Design the side plate that holds one end of a lever pivot in a hoist gripper. Positions are from that pivot, outward from the gripper's axis and upward.

- The plate is welded to a central hub. The hub's flat is 19.5 mm inward and its floor 14 mm down. A tongue on the hub touches the plate's inner face; the 3.5 mm radius between tongue and floor reaches 2.5 mm outward from the flat.
- An M6 screw clamps a 9.94 mm bearing sleeve against the plate's inner face.
- A foot block is welded under the outer end, from 17.8 to 35 mm outward. Its flange is 2.5 mm thick and lies flush with the floor level.
- A latch housing rests on the top edge of some plates, 12 mm above the pivot.
- Pivot load on this plate: 48 N, mainly inward, doubled in the proof test.
- 60 a year, for indoor use.

This is a flat bracket with light loads, so it is laser-cut from 4 mm S355, which takes fillet welds readily.

The outline follows its neighbours. It is 54.5 mm long and 26 mm high, from the hub's floor to the latch housing's seat. A 2.5 × 4 mm notch at the root clears the hub's radius, so the plate sits down on floor and flat. A 2.5 mm step under the outer end receives the foot block's flange and locates it for welding. The upper outer corner carries nothing and is cut off at 45° over 14 mm.

The pivot hole is 6.1 mm. It passes the M6 screw but not the 9.94 mm sleeve, so the sleeve's end is clamped against the plate's face. The hole is drilled after welding, in line with the rest of the pivot, so weld distortion does not tilt the lever.

CAD program (OpenSCAD, mm):

```openscad
// Wing. On the side of the pivot's nut.

$fn = 96;
eps = 0.01;

PIVOT_R = 33;  // lever pivot in the wings
PIVOT_H = 26;
SWING = 27;  // of the levers, up to their stop; the rated bores are gripped at 18 to 25.5
BOLT_HOLE = 6.1;  // on ISO 4762 M6
WING_T = 4;
DISC_T = 5;
DISC_H = 7;
HUB_FLAT = 13.5;
WING_H = DISC_H + DISC_T;
WING_END_R = 68;
WING_W = 26;
WING_SLOPE = 14;  // the corner that is cut away
WING_ROUND = 4;
ROOT_NOTCH_W = 2.5;  // clears the rebate's round corner
ROOT_NOTCH_L = 4;
BLOCK_FLANGE_T = 2.5;
BOSS_RAD = 12.5;
JAW_W = 22;
JAW_OUT = JAW_W - BOSS_RAD;
STOP_R = PIVOT_R + JAW_OUT / cos(SWING) + (PIVOT_H - WING_H) * tan(SWING);  // where the jaw meets the foot block

// Points of an arc about (x, y), from angle a to angle b.
function arc(x, y, r, a, b) =
    let (n = ceil($fn * (b - a) / 360))
    [for (i = [0:n]) let (t = a + (b - a) * i / n) [x + r * cos(t), y + r * sin(t)]];

// About the pivot. It stands on the disc, with its root in the hub's rebate.
module wing_sketch() {
    root = HUB_FLAT - PIVOT_R;
    stop = STOP_R - PIVOT_R;
    end = WING_END_R - PIVOT_R;
    sole = WING_H - PIVOT_H;
    top = sole + WING_W;
    step = sole + BLOCK_FLANGE_T;
    tangent = WING_ROUND * tan(45 / 2);  // from a slope's corner to the start of its rounding

    polygon(concat(
        [
            [root, sole + ROOT_NOTCH_L],
            [root + ROOT_NOTCH_W, sole + ROOT_NOTCH_L],
            [root + ROOT_NOTCH_W, sole],
            [stop, sole],
            [stop, step],
            [end, step]
        ],
        arc(end - WING_ROUND, top - WING_SLOPE - tangent, WING_ROUND, 0, 45),
        arc(end - WING_SLOPE - tangent, top - WING_ROUND, WING_ROUND, 45, 90),
        [[root, top]]
    ));
}

module wing() {
    difference() {
        linear_extrude(WING_T) wing_sketch();
        translate([0, 0, -eps]) cylinder(h = WING_T + 2 * eps, r = BOLT_HOLE / 2);
    }
}

wing();
```
